An incubator's heated chamber slides into its steel shell and is screwed fast from inside, along both sides of the front opening. This part gives those screws their hold. Coordinates are (y back from the cabinet's front, z up from the bench), in mm.

- Side panel: its 16 mm wide, 1.2 mm thick front flange follows (260, 695), (0, 435), (0, 18) and ends 250.5 from the cabinet's middle.
- The lid's edge passes at 248.5 from the middle, the chamber's rim at 248.7.
- Four 3.5 mm tapping screws: (20, 401), (37.3, 444), (136.3, 543), (235.3, 642).
- A silicone bead seals the rim, 12 to 15 mm behind the opening's face.
- The top sheet's brow ends here at y 262, z 674.5 to 695; the console's cheeks, up to y 11.5. The floor's top is z 21.2.
- A 120 N gas strut pushes on one chamber wall: 120 / 4 = 30 N a screw.
- Two per machine, 800 a year.

The screws enter sideways, 20 mm behind the opening's face, where the side panel has no metal. A return bent on its flange would leave a channel under 14 mm wide, too narrow for a punch. So I made a separate flat strip, laser-cut from 1.2 mm steel and welded on edge behind the flange. Together they form a stiff angle.

The strip runs from 1.2 to 30 mm behind the face, which leaves 10 mm of metal beyond the screws' centres. It stands at 250.5 mm from the middle, 2 mm clear of the lid.

It is cut in one piece round the 45° knee, so the silicone bead crosses no joint. The lower end stops 2 mm above the floor.

The four holes are 2.7 mm pilots for the tapping screws. With no bends, the same piece fits left and right. It is powder-coated with the shell.

The model, in OpenSCAD:

```openscad
// Jamb. Welded to the side's front flanges, as no punch reaches into so narrow a return
// Drawn lying flat: x runs back from the cabinet's front, y up from the bench, and z through the sheet.

$fn = 96;
eps = 0.01;

PILOT = 2.7;  // for a 3.5 screw
TOP_Z = 695;
BOTTOM_Z = 18;
KNEE_Z = 435;
TOP_Y = TOP_Z - KNEE_Z;  // the upper front slopes at 45 degrees
SKIN = 1.2;
JAMB = 30;
PAN_T = 2;
PAN_Z = BOTTOM_Z + SKIN + PAN_T;

// The point s down the slope from its top and d behind it.
function on_slope(s, d) = [TOP_Y, TOP_Z] + s * [-1, -1] / sqrt(2) + d * [1, -1] / sqrt(2);

WALL_SCREWS = [[20, 401], for (s = [335, 195, 55]) on_slope(s, 20)];

module holes(places, d, depth) {
    for (p = places)
        translate([p[0], p[1], -eps])
            cylinder(d = d, h = depth + 2 * eps);
}

function left(v) = [-v[1], v[0]];

// The corners of a run of lines, moved d to its left.
function beside(points, d) =
    let (
        last = len(points) - 1,
        ways = [for (i = [0 : last - 1])
            (points[i + 1] - points[i]) / norm(points[i + 1] - points[i])]
    )
    [for (i = [0 : last])
        let (u = ways[max(i - 1, 0)], v = ways[min(i, last - 1)])
        points[i] + left(u + v) * d / (1 + u * v)];

function reversed(points) = [for (i = [len(points) - 1 : -1 : 0]) points[i]];

run = [[TOP_Y - 2, TOP_Z - 2], [0, KNEE_Z], [0, PAN_Z + 2]];

module jamb() {
    difference() {
        linear_extrude(SKIN)
            polygon(concat(beside(run, SKIN), reversed(beside(run, JAMB))));
        holes(WALL_SCREWS, PILOT, SKIN);
    }
}

jamb();
```
